The wheel on a toy robot's arm needs a rim that holds a rubber tyre and an axle.

Datum: the wheel's middle plane on its axis, +z toward the arm.

- Axle: steel, 4.5 mm across, knurled over its last 8.2 mm. It enters from +z and ends at z = -6.0 mm. Its end must not be touchable.
- Hub: 15.6 mm across, ending at z = 2.5 mm. The rim turns beside it and needs 0.3 mm end play.
- Tyre: bore 28.9 mm as moulded, between z = ±6.05 mm, with a 32.1 mm rebate on each side. Its sidewalls end at z = ±7.5 mm. It must not come off in play.
- A child tugs at the wheel with up to 40 N.
- 200,000 a year.

The rim has to grip two things for good, without glue. The tyre sits on a 29.6 mm seat, so it is stretched by 0.7 mm, or 2.4%, and is trapped between two flanges 32 mm across and 1.4 mm wide.

The axle is pressed into a blind boss, 8 mm across with a 4.45 mm bore. The bore is 0.05 mm smaller than the axle, and the knurl bites into it over 8.2 mm of length. The boss is closed by a 1.3 mm floor, so no steel shows.

On the arm's side the face is dished into a well, 16.2 mm across at its floor. The floor lies at z = 2.2 mm, which gives the 0.3 mm end play.

Six spokes carry the boss, and most walls stay near 1.3 mm, so the ABS cools evenly. The seat between the flanges is an undercut, formed by two slides.

The part in CadQuery (millimetres):

```python
"""Rim."""

import math
import cadquery as cq

BRICK = 16  # length of the arm's elbow; the hub starts at its end
GAP = 0.2  # keeps the spokes clear of the well
SOFT_EDGE = 1  # radius round the boss's closed end
DRAFT = 0.5
LEAN = math.tan(math.radians(DRAFT))
STUD_EDGE = 0.3
RIB = 1.1  # thickness of the spokes at their thin edge
LEAD_IN = 0.3
HUB_D, HUB_L = 15.6, 16
WHEEL_W, WHEEL_BACK = 15, 26.5  # width; middle plane behind the elbow's centre
RIM_D, RIM_LIP, RIM_SINK, RIM_WALL, WELL_D = 32, 1.4, 0.6, 1.3, 22
WELL_BLEND = 2
RIM_SEAT_D, RIM_FLANGE, RIM_RIBS = 29.6, 1.4, 6
END_PLAY = 0.3
WELL_FLOOR = WHEEL_BACK - BRICK / 2 - HUB_L - END_PLAY
AXLE_D = 4.5
AXLE_SEAT = 8.2
AXLE_TIGHT = 0.05
RIM_BOSS_D = 8


def web(start, end, low, high):
    """A thin rib along x that thickens upward."""
    growth = 2 * (high - low) * LEAN
    return (
        cq.Workplane("XY", origin=((start + end) / 2, 0, low))
        .rect(end - start, RIB)
        .workplane(offset=high - low)
        .rect(end - start + growth, RIB + growth)
        .loft(ruled=True)
    )


def make_rim():
    """A dished face toward the hub (+z). The tyre's seat, and the spokes and blind boss that take the axle"""
    half, seat, well = WHEEL_W / 2, RIM_SEAT_D / 2, HUB_D / 2 + LEAD_IN
    face, lip, bore, bottom = half - RIM_SINK, RIM_D / 2 - RIM_LIP, (AXLE_D - AXLE_TIGHT) / 2, WELL_FLOOR - AXLE_SEAT
    floor, inside, boss, end = WELL_FLOOR - RIM_WALL, seat - RIM_WALL, RIM_BOSS_D / 2, bottom - RIM_WALL

    rib = web(boss - RIM_WALL / 2, seat - RIM_WALL / 2, RIM_FLANGE - half, face - RIM_WALL / 2)
    spokes = rib
    for i in range(1, RIM_RIBS):
        spokes = spokes.union(rib.rotate((0, 0, 0), (0, 0, 1), i * 360 / RIM_RIBS))
    spokes = spokes.cut(
        cq.Workplane(
            obj=cq.Solid.makeCone(
                well + GAP, WELL_D / 2 + 2 * GAP, face - WELL_FLOOR, pnt=cq.Vector(0, 0, WELL_FLOOR - RIM_WALL / 2)
            )
        )
    )

    boss_tip = (boss - 2 * (floor - end) * LEAN, end)
    points = [
        (bore + LEAD_IN, WELL_FLOOR), (well, WELL_FLOOR), (WELL_D / 2, face), (lip, face), (lip, half), (RIM_D / 2, half), (RIM_D / 2, half - RIM_FLANGE),
        (seat, half - RIM_FLANGE), (seat, RIM_FLANGE - half), (RIM_D / 2, RIM_FLANGE - half), (RIM_D / 2, -half), (inside, -half),
        (inside - WHEEL_W * LEAN, face - RIM_WALL), (WELL_D / 2 + RIM_WALL / 2, face - RIM_WALL), (well + RIM_WALL / 2, floor), (boss, floor), boss_tip,
        (0, end), (0, bottom), (bore, bottom), (bore, WELL_FLOOR - LEAD_IN),
    ]
    section = (
        cq.Sketch()
        .polygon(points + points[:1])
        .vertices(cq.selectors.NearestToPointSelector((WELL_D / 2, face, 0)))
        .fillet(WELL_BLEND)
        .reset()
        .vertices(">Y")
        .fillet(STUD_EDGE)
        .reset()
        .vertices(cq.selectors.NearestToPointSelector((*boss_tip, 0)))
        .fillet(SOFT_EDGE)
        .reset()
    )
    body = cq.Workplane("XZ").placeSketch(section).revolve(360, (0, 0, 0), (0, 1, 0))
    return body.union(spokes)


result = make_rim()
```
